This part is the lower terminal of a vacuum capacitor and closes its vacuum. We need 2,000 a year. Heights run up from the terminal face.

- Terminal: six M4 threads, 8 mm deep, on a 36 mm circle.
- An alumina ring with a recess 82.8 mm across and a 77 mm bore; the recess floor lies at 16.5 mm. The joint is made at 800 °C.
- A ceramic pin, 7.97 mm across, on the axis, with its foot at 2.5 mm.
- Six copper cylinders with 0.8 mm walls, 51.66, 56.18, 60.70, 65.22, 69.74 and 74.26 mm outside, with their feet at 2.0 mm.
- Live cylinders come down between these to 5.0 mm. The innermost has a 47.8 mm bore. Test voltage is 5 kV.

It carries 150 A at 13.56 MHz, with 1 bar outside.

Current, heat and vacuum all point to OFHC copper, turned in one set-up so that the pin seat and grooves share an axis.

From 800 °C, copper shrinks about 0.37 mm more in radius than alumina. A stiff cup would load the ceramic, so the rim is a lip 0.8 mm thick and 13 mm long, which bends. At 82 mm outside it has 0.4 mm play a side when cold.

The floor is 3.5 mm, leaving 2 mm under the grooves. Only the threads and the pin need more, so a 44 mm hub rises to 13.5 mm. It keeps 2 mm of copper beside the M4 holes and 3.4 mm beyond their drilled ends, stands 1.9 mm clear of the live cylinder, and holds the pin over 11 mm.

Each groove is 1.1 mm wide. Its inner flank centres the cylinder, and 0.3 mm outside it is left for filler.

The part in FreeCAD (millimetres):

```python
"""Fixed end. The lower terminal. Its long thin lip yields to the insulator as they cool; its hub holds the centre pin."""

import math

import FreeCAD as App
import Part
from FreeCAD import Vector

BREAK = 0.3  # chamfer on the hub's top edge and the mouth of the pin seat
CUP_D = 82
FIXED_H, FIXED_EDGE_R = 15.5, 2.5
FLOOR_T, LIP_T, LIP_ROOT_R = 3.5, 0.8, 0.5
RECESS_H = 1
MOUNT_D, MOUNT_COUNT, MOUNT_CIRCLE, MOUNT_DEPTH = 4, 6, 36, 8
HUB_D, FIXED_HUB_H = 44, 13.5
PITCH = {2.5: 0.45, 3: 0.5, 4: 0.7, 6: 1}  # ISO coarse threads
TAP_ROOM = 3  # pitches of drilled hole under a blind thread
RING_COUNT = 12
RING_FIRST_D = 49.4
RING_WALL = 0.8
SEAT_W, SEAT_H, SEAT_CHAMFER = 1.1, 1.5, 0.15
GAP = 0.33
PIN_D = 8
RING_DS = [RING_FIRST_D + 2 * i * (RING_WALL + GAP) for i in range(RING_COUNT)]
FIXED_DS = RING_DS[1::2]
LIP_BORE = CUP_D - 2 * LIP_T
MOUNT_ANGLES = [2 * math.pi * i / MOUNT_COUNT for i in range(MOUNT_COUNT)]
MOUNT_PLACES = [Vector(math.cos(a), math.sin(a), 0) * (MOUNT_CIRCLE / 2) for a in MOUNT_ANGLES]
LIP_Z = FIXED_H + RECESS_H
PIN_Z = 2.5


def disc(d, z0, z1):
    """A round section on the axis."""
    return Part.makeCylinder(d / 2, z1 - z0, Vector(0, 0, z0))


def rims(piece, *places):
    """The circular edges at the given (diameter, height) places."""
    circles = [e for e in piece.Edges if isinstance(e.Curve, Part.Circle)]
    return [e for e in circles for d, z in places
            if abs(2 * e.Curve.Radius - d) + abs(e.Curve.Center.z - z) < 1e-4]


def tapped_hole(d, depth):
    """A blind thread with its drilled core, from z = 0 downward."""
    core = disc(d - PITCH[d], -depth - TAP_ROOM * PITCH[d], 0)
    return core.fuse(disc(d, -depth, 0)).removeSplitter()


def electrode_seats(ds):
    """Grooves from z = 0 downward. A cylinder is a push fit on the inner flank, which rounds and centres it; filler wire lies outside it."""
    seats = []
    for d in ds:
        inner = d / 2 - RING_WALL
        outer = inner + SEAT_W
        profile = Part.makePolygon([
            Vector(inner - SEAT_CHAMFER, 0, 0),
            Vector(inner, 0, -SEAT_CHAMFER),
            Vector(inner, 0, -SEAT_H),
            Vector(outer, 0, -SEAT_H),
            Vector(outer, 0, -SEAT_CHAMFER),
            Vector(outer + SEAT_CHAMFER, 0, 0),
            Vector(inner - SEAT_CHAMFER, 0, 0),
        ])
        seats.append(Part.Face(profile).revolve(Vector(0, 0, 0), Vector(0, 0, 1), 360))
    return Part.makeCompound(seats)


hole, seats = tapped_hole(MOUNT_D, MOUNT_DEPTH), electrode_seats(FIXED_DS)
end = disc(CUP_D, 0, LIP_Z)
end = end.cut(disc(LIP_BORE, FLOOR_T, LIP_Z))
end = end.fuse(disc(HUB_D, FLOOR_T, FIXED_HUB_H))
end = end.cut(disc(PIN_D, PIN_Z, FIXED_HUB_H)).removeSplitter()
end = end.makeFillet(FIXED_EDGE_R, rims(end, (CUP_D, 0)))
end = end.makeFillet(LIP_ROOT_R, rims(end, (LIP_BORE, FLOOR_T)))
end = end.makeChamfer(BREAK, rims(end, (HUB_D, FIXED_HUB_H), (PIN_D, FIXED_HUB_H)))
end = end.cut(seats.translated(Vector(0, 0, FLOOR_T)))
hole = hole.rotated(Vector(0, 0, 0), Vector(1, 0, 0), 180)
for place in MOUNT_PLACES:
    end = end.cut(hole.translated(place))

result = end
Part.show(result)
```
